- Outermost of three nested shafts in a robot's forearm. It drives the roll reducer with up to 17 N m at up to 3,000 rpm.
- Positions along the shaft are from the elbow's axis, forward positive.
- Rear: a belt pulley, bore 40 mm with a 5 mm keyway, from -116 to -96. Ahead of it a ball bearing, bore 40 mm, from -87 to -75.
- Front: the reducer's hollow input, bore 40 mm with a 5 mm keyway, from 830 to a shoulder at 893.
- Inside: a shaft of 25 mm with a guide ring of 27.8 mm. At this shaft's rear end, from -124 to -112, it runs in a needle bearing 32 mm outside.
- Six a year.

Everything outside has a 40 mm bore and the guide ring inside needs 28 mm, so the shaft is a tube of 40 x 6 mm, 1,016 mm long. It is sawn from 42CrMo4 and ground over its length, with no steps outside. It ends 1 mm short of the reducer's shoulder.

Torque hardly matters: 17 N m gives under 2 MPa in the plain tube. Whirling does. Over the 0.94 m between its supports the bare tube's first critical speed is about 6,700 rpm. Through the guide ring it also carries the two shafts inside, which add 3.7 kg/m to its own 5.0 and bring this down to roughly 5,000 rpm, still well above 3,000.

The tight spot is the rear. The needle bearing's seat leaves a wall of only 4 mm, and a keyseat 3 mm deep over it would leave 1 mm. So the keyseat starts 4 mm ahead of the seat and ends 1 mm before the ball bearing. About 12 mm of the 20 mm key then lie in the pulley, which is enough for this torque.

The part in FreeCAD (millimetres):

```python
"""Drive shaft 4."""

import FreeCAD as App
import Part
from FreeCAD import Vector

KEY_W, KEY_L, KEY_SUNK, KEY_PROUD = 5, 20, 3, 2  # DIN 6885. The standard key for 40 would leave the hollow shaft a wall of only 1, so its hubs are keywayed 5 to order
PRESS = 0.02  # comes off the seats of bearings
d, bore, z0, z1 = 40, 28, -124, 892  # outside, bore, from and to along the forearm
NEEDLE_BEARING = (25.05, 32, 12)  # bore, outside, width


def turned(points):
    """The solid of revolution about Z of a profile of (radius, z)."""
    profile = [Vector(r, 0, z) for r, z in points]
    face = Part.Face(Part.makePolygon(profile + profile[:1]))
    return face.revolve(Vector(0, 0, 0), Vector(0, 0, 1), 360)


def rod(d, z0, z1):
    return Part.makeCylinder(d / 2, z1 - z0, Vector(0, 0, z0))


def keyseat(d, z):
    """The seat of a parallel key, on the +X side of a shaft along Z."""
    x, r, s = d / 2 - KEY_SUNK, KEY_W / 2, (KEY_L - KEY_W) / 2
    a, b = Vector(x, -r, z - s), Vector(x, -r, z + s)
    c, e = Vector(x, r, z + s), Vector(x, r, z - s)
    slot = Part.Wire([
        Part.LineSegment(a, b).toShape(),
        Part.Arc(b, Vector(x, 0, z + s + r), c).toShape(),
        Part.LineSegment(c, e).toShape(),
        Part.Arc(e, Vector(x, 0, z - s - r), a).toShape(),
    ])
    return Part.Face(slot).extrude(Vector(KEY_SUNK + KEY_PROUD, 0, 0))


KEY_LAND = 4  # between the needle bearing's seat and the keyseat ahead of it
SHAFT_KEYS = (z0 + NEEDLE_BEARING[2] + KEY_LAND + KEY_L / 2, z1 - 25)
seat_d, seat_end = NEEDLE_BEARING[1] - 2 * PRESS, z0 + NEEDLE_BEARING[2]

shaft = rod(d, z0, z1).cut(rod(bore, z0, z1))
bearing_seat = turned([(0, z0), (seat_d / 2, z0), (seat_d / 2, seat_end), (0, seat_end + 0.3 * seat_d)])
shaft = shaft.cut(bearing_seat)
for z, turn in zip(SHAFT_KEYS, (0, 90)):
    shaft = shaft.cut(keyseat(d, z).rotated(Vector(0, 0, 0), Vector(0, 0, 1), turn))

result = shaft.removeSplitter()
Part.show(result)
```
